Hold-down for the battery in a small inspection crawler, 1,000 a year.

Datum: the battery's top face, at its centre. The pack is 68 mm across the vehicle (x), 56 mm along it (y) and weighs 0.15 kg. It rests on a soft pad, 2 mm thick, that wants to be pressed by 0.6 mm. Four posts with M3 threads end level with the battery's top once the pad is so pressed, at x ±35.5 and y ±32 mm. Threaded spacers, 5 mm across flats and 6 mm long, are screwed into them and carry a circuit board above, which has parts on its underside.

The hull's side walls stand at x ±40.5 mm. At y 0 a boss 10 mm wide reaches in from each, to x ±34.9 mm. These two bosses hold the pack across the vehicle, and ribs on the floor hold it along. The pack's leads rise past its end at x 38, y -9.5 mm. Motors and their frames fill the space beyond y ±31 mm, for x between -26 and 26 mm. Their pinions stand out further, to x ±29 mm beyond y ±33 mm and to x ±35 mm beyond y ±37.2 mm. Motors, frames and pinions are lifted out upward for repair.

A 10 cm drop jolts the vehicle with about 21 g, in any direction. The hull is sealed, but damp air gets in.

The jolt makes the pack pull with 0.15 kg x 206 m/s² = 31 N. Sideways the hull takes that; against an upward pull the only fixed points are four posts outside its corners. A flat plate reaches them all, presses the pad by its 0.6 mm when it lies on them, and takes the least height from the board above. I cut it by laser from 1.5 mm stainless 304, which needs no tool and no coating, and tumble it to take off the burr that could cut a lead.

The middle is 66 x 52 mm and covers most of the pack. An ear at each corner runs out to its post, ending at x 39.5 mm, clear of the wall. Between the ears the plate stops at y ±26 mm, so the motors can be lifted past it. The ears clear the pinions by 1.2 mm.

Each ear carries about 8 N of the jolt. Its neck is narrowest aslant between the two inner corners, 5.5 mm wide, and the hole lies 7.8 mm out from there. That makes 8 N x 7.8 mm / (5.5 mm x (1.5 mm)² / 6) = 30 MPa, or some 35 MPa with the twist. 304 yields at 205 MPa, nearly six times as much, which leaves room for the pad's push. Four 3.2 mm holes let the spacers' studs through and clamp the plate.

The model, in CadQuery:

```python
"""Battery strap."""

import cadquery as cq

SHEET = 1.5
STRAP_W = 66
STRAP_L = 52
MAIN_HOLES = (71, 64)
EAR = 8


def both_sides(corners):
    """The corners of the right side, from below, and their mirror images."""
    return [*corners, *[(-x, *rest) for x, *rest in reversed(corners)]]


def plate(corners, thickness):
    """A plate with its outline through (x, y, corner radius)."""
    body = cq.Workplane("XY").polyline([c[:2] for c in corners]).close().extrude(thickness)
    for radius in sorted({c[2] for c in corners}):
        edges = [
            body.edges(cq.selectors.NearestToPointSelector((x, y, thickness / 2))).val()
            for x, y, r in corners
            if r == radius
        ]
        body = body.newObject(edges).fillet(radius)
    return body


def eared_plate(width, length, thickness):
    """A plate between the motors, with an ear at each corner that reaches a post in the tub's wall."""
    w, l, (x, y) = width / 2, length / 2, [pitch / 2 for pitch in MAIN_HOLES]
    inner, outer, near, far = x - EAR / 2 - 1, x + EAR / 2, l - 4, y + EAR / 2
    corner = [(w, near, 1), (outer, near, 2), (outer, far, 3), (inner, far, 3), (inner, l, 1)]
    return (
        plate(both_sides([*[(a, -b, r) for a, b, r in reversed(corner)], *corner]), thickness)
        .faces(">Z")
        .workplane(origin=(0, 0, 0))
        .rarray(*MAIN_HOLES, 2, 2)
        .hole(2 * 1.6)
    )


result = eared_plate(STRAP_W, STRAP_L, SHEET)
```
